A sheet-steel drawer housing, open at front, rear and bottom, leans sideways when the open drawer is shoved. Design the piece that closes its rear and keeps it square.

Measure x from the centre, y back from the housing's front and z up from its lower edge. The sides' inner faces are at x ±217.5 and the top's underside is at z 219.95. Flanges under the sides reach in to x ±207, with their upper face at z 1.5. All end at y 387.

Keep clear of the slides, which end at y 364, and of two 6.35 mm holes in the top at x ±193, y 368. In a slam the drawer reaches y 382 between z 209 and 210.

A 250 N shove at the drawer's front arrives as about 290 N sideways at y 346, z 24.5. The piece is joined before painting and weighs 1 kg at most. We need 3,000 a year.

Without this piece each 1.5 mm side hangs from the top like a flap. Half of 290 N at its foot, 195 mm down, would bend it by some 16 mm, even if its whole 387 mm depth shared the load. A flat panel across the rear takes the same force as shear in its own plane, where 1 mm DC01 is ample: 290 / (435 x 1) = 0.7 MPa. It weighs about 0.9 kg.

I make it a shallow pan, 435 mm wide and 218.45 mm high, to fill the space between the top and the lower flanges. Its side tabs are 20 mm deep and stop 3 mm behind the slides. The top and bottom rims are 12 mm deep, so they stay behind the two holes. All four flanges point forward, and those at the top and sides lie on the housing for spot welding.

The corners are left open, so the pan is laser cut and folded with no corner seams. Its back stays 4 mm clear of a slammed drawer.

The part in CadQuery (millimetres):

```python
"""Rear brace. A pan that closes the housing's rear and keeps it square under a side load.

Its back is on y = 0 and its lower edge on z = 0; in the housing these lie at y 387 and z 1.5.
"""

import cadquery as cq

U, UNITS = 44.45, 5
H = UNITS * U - 0.8
T = 1.5  # 16 gauge
W = 438
LIP_W = 428
BRACE_T, BRACE_H, BRACE_TAB, BRACE_RIM = 1, H - 2 * T, 20, 12


def bent(t, width, depth, length):
    """Channel along z with its back on y = 0, open towards -y; the inside radius is one thickness."""
    front = cq.Workplane("XY", origin=(0, -depth, 0))
    centered = (True, False, True)
    outside = front.box(width, depth, length, centered=centered).edges("|Z and >Y").fillet(2 * t)
    inside = front.box(width - 2 * t, depth - t, length, centered=centered).edges("|Z and >Y").fillet(t)
    return outside.cut(inside)


t = BRACE_T
tabs = bent(t, W - 2 * T, BRACE_TAB, BRACE_H - 4 * t)
rims = bent(t, BRACE_H, BRACE_RIM, LIP_W).rotate((0, 0, 0), (0, 1, 0), 90)
brace = tabs.union(rims).translate((0, 0, BRACE_H / 2))

result = brace
```
